This is the back of a toy quadcopter with four arms at 45°. It closes the body over the electronics and keeps two loose items in place. Datum: body centre on the seam, z up, nose at +y.

- Follows the lower shell's rim: 66 mm across the waist, arms narrowing to about 15 mm. Ends 86 mm out, where separate pod covers begin.
- Lower shell offers sockets of 3.25 mm at 29 and 80.5 mm out, floors at z 5 and 2 mm, each over a 1.4 x 6 mm screw whose head sits 1.2 mm below.
- A 7 mm wide strap from each pod cover lies under the arm's end, with a 3.34 mm hole at 80.5 mm.
- Lamp strips, top at z −4.9 mm, must not lift at 70 to 74 mm out.
- Slide switch, top at z 1.8 mm, y −29.9 mm, must not lift; its knob passes the rear wall.
- Plugs and leads reach about z 11.5 mm.
- Warm air must escape.
- 100,000 a year, no side cores.

The shell carries little load but is what the buyer sees, so it is ABS, moulded with a 0.9 mm wall and fed at the middle of the crown. The crown stands 17 mm above the seam, well clear of the leads at 11.5 mm.

Eight 3.1 mm bosses drop into the lower shell's sockets, which locate the shell as well as fasten it. Each screw reaches 4.8 mm into its boss. The outer four bosses pass through the pod covers' straps and so hold those too.

One post in each arm reaches down past the seam to 0.12 mm above the lamp strip, which saves a second screw there. A rib at the rear rests on the switch.

Six slanted slots, 1.3 mm wide, on each flank of each arm let the air out. They are cut straight along z, so the mould needs no side cores.

CAD program (FreeCAD, mm):

```python
"""Upper shell."""

import math
import FreeCAD as App
import Part
from FreeCAD import Vector

ARM = 112  # centre to rotor axis
ARMS = {"front right": 45, "front left": 135, "rear left": 225, "rear right": 315}
WALL = 0.9
DRAFT = 0.7
LEAD_IN = 0.3
PLAN = [(0, 23.3, 23.3), (4, 25.8, 21), (10, 28.8, 18.6), (18, 32.8, 16.6), (28, 38.5, 15), (39, 46, 13.6), (52, 56, 11.9), (64, 66, 10.4),
        (75, 76, 9), (83, 83, 8), (89, 89, 7.6), (94, 94, 8.3), (99, 99, 10), (105, 105, 11.5), (ARM, ARM, 12)]
BACK = [(17, 9.5, 2), (17, 9.5, 2), (16.8, 9.6, 1.7), (16.2, 9.6, 1.2), (15.3, 9.2, 0.8), (14, 8, 0.6), (12.4, 6.5, 0.5), (10.9, 5.3, 0.5),
        (9.6, 4.3, 0.4), (8.8, 3.6, 0.4), (8.6, 3.1, 0.4), (8.9, 2.6, 0.3), (9.5, 2.1, 0.2), (9.9, 1.6, 0.1), (10, 1.4, 0.1)]
SHOULDER_BLEND = 2.2
WAIST = math.hypot(*PLAN[0][1:])
POD_R = PLAN[-1][2]
NECK = 86  # the pod cover's seam on the arm
GILL_WIDTH, GILL_SLANT = 1.3, 45
GILLS = [(38.5, 11, 7.5), (42.3, 10.4, 7.2), (46.1, 9.9, 6.9), (49.9, 9.4, 6.6), (53.7, 8.9, 6.3), (57.5, 8.4, 6)]  # along, across, length
PILOT_D = 1.15
BOSS_D = 3.1
SHELL_SCREWS = [(29, 5), (80.5, 2)]  # along the arm; the height at which the two bosses meet
RIB = 0.9
FIT_PLAY = 0.12
LENS_WALL = 1
LENS_SEAT = -6.7
STRIP_THICK = 0.8
STRIP_Z, STRIP_POST = LENS_SEAT + LENS_WALL, (70, 74)
SWITCH_SIZE = (8.6, 3.6, 3.6)
SWITCH_Y = -29.9
KNOB = 1.5
SWITCH_TRAVEL = 2

ORIGIN, UP = Vector(0, 0, 0), Vector(0, 0, 1)
STATIONS = [float(spine + along) for spine, along, _ in PLAN]


def lean(height, angle=DRAFT):
    """What a drafted wall gains over its height."""
    return abs(height) * math.tan(math.radians(angle))


def boss(d, tip, root, edge):
    """A round post that is d across at its tip and grows toward its root."""
    nose = Part.makeCone(d / 2 - edge, d / 2, edge, Vector(0, 0, tip))
    post = Part.makeCone(d / 2, d / 2 + lean(root - tip), root - tip - edge, Vector(0, 0, tip + edge))
    return nose.fuse(post)


def pilot(mouth, end):
    """The tapered hole in which a screw forms its thread."""
    entry = Part.makeCone(PILOT_D / 2 + 0.2, PILOT_D / 2, 0.2, Vector(0, 0, mouth))
    hole = Part.makeCone(PILOT_D / 2, PILOT_D / 2 - lean(end - mouth, 0.55), end - mouth - 0.2, Vector(0, 0, mouth + 0.2))
    return entry.fuse(hole)


def block(x, y, z):
    """A box between two values on each axis."""
    return Part.makeBox(x[1] - x[0], y[1] - y[0], z[1] - z[0], Vector(x[0], y[0], z[0]))


def pad(x, y, tip, root):
    """A rib or pad between two values of x and y at its tip, which grows toward its root."""
    g = lean(root - tip)
    # a wedge grows along y, so it is drawn lying down and then stood up
    wedge = Part.makeWedge(x[0], tip, -y[1], -y[1] - g, x[0] - g, x[1], root, -y[0], -y[0] + g, x[1] + g)
    return wedge.rotated(ORIGIN, Vector(1, 0, 0), 90)


def both(width):
    return -width / 2, width / 2


def on_arms(shape):
    return [shape.rotated(ORIGIN, UP, angle) for angle in ARMS.values()]


def section_poles(k, depth):
    """The points that shape section k: crown, shoulder and flank; with depth, that far under the surface."""
    (spine, along, out), (high, inset, drop) = PLAN[k], BACK[k]
    across = Vector(along - spine, out, 0)
    wide, fall, skew = across.Length, 0, 1
    if 0 < k < len(PLAN) - 1:
        rim = Vector(*PLAN[k + 1][1:], 0) - Vector(*PLAN[k - 1][1:], 0)
        fall = (BACK[k + 1][0] - BACK[k - 1][0]) / (PLAN[k + 1][0] - PLAN[k - 1][0])
        skew = rim.Length * wide / abs(rim.cross(across).z)
    tilt = fall * across.x / wide
    shoulder = Vector(wide - inset, high - drop + tilt * (wide - inset), 0)
    knee = Vector(wide - 0.012 * high, high / 3, 0)
    crown = Vector(0, high, 0) + Vector(1, tilt, 0) * (0.4 * (shoulder.x - SHOULDER_BLEND))
    before, after = [shoulder + (p - shoulder).normalize() * SHOULDER_BLEND for p in (crown, knee)]
    net = [Vector(0, high, 0), crown, before, shoulder, after, knee, Vector(wide, 0, 0)]
    inward = [Vector(q.y - p.y, p.x - q.x, 0).normalize() for p, q in zip(net, net[1:])]
    moves = [Vector(0, -1, 0)]
    moves += [(m + n) * (1 / (1 + m.dot(n))) for m, n in zip(inward, inward[1:])]
    moves += [Vector(-1, 0, 0)]
    net = [p + Vector(m.x * skew, m.y * math.hypot(1, fall), 0) * depth for p, m in zip(net, moves)]
    return [Vector(spine, 0, p.y) + across * (p.x / wide) for p in net]


def spline(points, start, end):
    """The cubic spline that passes the points at the stations, with given derivatives at its ends."""
    steps = [b - a for a, b in zip(STATIONS, STATIONS[1:])]
    chords = [(q - p) * (1 / h) for p, q, h in zip(points, points[1:], steps)]
    slopes, ratios = [start], [0.0]
    for i in range(1, len(points) - 1):
        h0, h1 = steps[i - 1], steps[i]
        pivot = 2 * (h0 + h1) - h1 * ratios[-1]
        slopes.append(((chords[i - 1] * h1 + chords[i] * h0) * 3 - slopes[-1] * h1) * (1 / pivot))
        ratios.append(h0 / pivot)
    slopes.append(end)
    for i in range(len(points) - 2, 0, -1):
        slopes[i] = slopes[i] - slopes[i + 1] * ratios[i]
    poles = [points[0]]
    for i, h in enumerate(steps):
        poles += [points[i] + slopes[i] * (h / 3), points[i + 1] - slopes[i + 1] * (h / 3)]
    poles.append(points[-1])
    curve = Part.BSplineCurve()
    curve.buildFromPolesMultsKnots(poles, [4] + [2] * (len(points) - 2) + [4], STATIONS, False, 3)
    return curve


def guide_curves(depth):
    """The curves along half an arm on which the poles of its sections run, from the crown to the seam."""
    guides = []
    for j, points in enumerate(zip(*(section_poles(k, depth) for k in range(len(PLAN))))):
        start = Vector(1, -1 if j else 0, 0).normalize() * ((points[1] - points[0]).Length / (STATIONS[1] - STATIONS[0]))
        guides.append(spline(points, start, Vector(0.5, 0, 0)))
    return guides


def skin(depth=0):
    """The body above the seam: a loft for each half arm, closed at the rotor axes and at the seam."""
    guides = guide_curves(depth)
    count = 36
    sections = []
    for k in range(count + 1):
        t = STATIONS[0] + (STATIONS[-1] - STATIONS[0]) * (k / count - math.sin(2 * math.pi * k / count) / 9)
        section = Part.BSplineCurve()
        section.buildFromPolesMultsKnots([g.value(t) for g in guides], [4, 1, 1, 1, 4], [0.0, 1.0, 2.0, 3.0, 4.0], False, 3)
        sections.append(Part.Wire([section.toShape()]))
    flank = Part.makeLoft(sections, False, False, False, 8).Faces[0]
    last = max(flank.Edges, key=lambda e: e.CenterOfMass.x)
    outer = min(last.Vertexes, key=lambda v: v.Z).Point
    sill = Part.makeLine(outer, Vector(outer.x, -outer.y, outer.z))
    end = Part.Face(Part.Wire([last, sill, last.mirror(ORIGIN, Vector(0, 1, 0))]))
    faces = []
    for f in (flank, flank.mirror(ORIGIN, Vector(0, 1, 0)), end):
        faces += on_arms(f)
    hull = Part.Compound(faces)
    hull.sewShape()
    rim = [e for e in hull.Edges if all(abs(v.Z) < 1e-4 for v in e.Vertexes)]
    floor = Part.Face(Part.Wire(Part.sortEdges(rim)[0]))
    closed = Part.Compound(faces + [floor])
    closed.sewShape()
    return Part.Solid(closed.Shells[0])


def roof(along, depth=WALL):
    """The height of the skin above the middle of an arm."""
    crown = guide_curves(depth)[0]
    low, high = STATIONS[0], STATIONS[-1]
    for _ in range(50):
        middle = (low + high) / 2
        if crown.value(middle).x < along:
            low = middle
        else:
            high = middle
    return crown.value(low).z


def slot(length, width, height):
    """A bar with round ends, length overall."""
    a, r = (length - width) / 2, width / 2
    outline = Part.Wire([
        Part.makeLine(Vector(-a, -r, 0), Vector(a, -r, 0)),
        Part.Arc(Vector(a, -r, 0), Vector(a + r, 0, 0), Vector(a, r, 0)).toShape(),
        Part.makeLine(Vector(a, r, 0), Vector(-a, r, 0)),
        Part.Arc(Vector(-a, r, 0), Vector(-a - r, 0, 0), Vector(-a, -r, 0)).toShape(),
    ])
    return Part.Face(outline).extrude(Vector(0, 0, height))


def gills(rows):
    slots = []
    for along, across, length in rows:
        for hand in (1, -1):
            gill = slot(length, GILL_WIDTH, 20).rotated(ORIGIN, UP, -hand * GILL_SLANT)
            slots += on_arms(gill.translated(Vector(along, hand * across, 0)))
    return slots


def knob_slot():
    return block(both(KNOB + SWITCH_TRAVEL + 0.4), (-WAIST - 2, SWITCH_Y - SWITCH_SIZE[1] / 2), both(KNOB + 0.4))


# holds the switch down
rib = pad(both(RIB), (-WAIST, SWITCH_Y + 1), SWITCH_SIZE[2] / 2, 20).common(skin(WALL / 2))

shell = skin().cut(skin(WALL))
shell = shell.cut(on_arms(block((NECK, 2 * ARM), both(3 * POD_R), (-1, 20))))
shell = shell.cut(gills(GILLS))

posts, holes = [rib], []
for along, meet in SHELL_SCREWS:
    place = Vector(along, 0, 0)
    posts += on_arms(boss(BOSS_D, meet, roof(along, WALL / 2), LEAD_IN).translated(place))
    holes += on_arms(pilot(meet, roof(along + 1) - 0.1).translated(place))
# a post keeps the outer end of the lamp strip down on its lens
posts += on_arms(pad(STRIP_POST, both(RIB), STRIP_Z + STRIP_THICK + FIT_PLAY, roof(sum(STRIP_POST) / 2, WALL / 2)))

shell = shell.fuse(posts).removeSplitter()
shell = shell.cut(holes + [knob_slot()])

result = shell
Part.show(result)
```
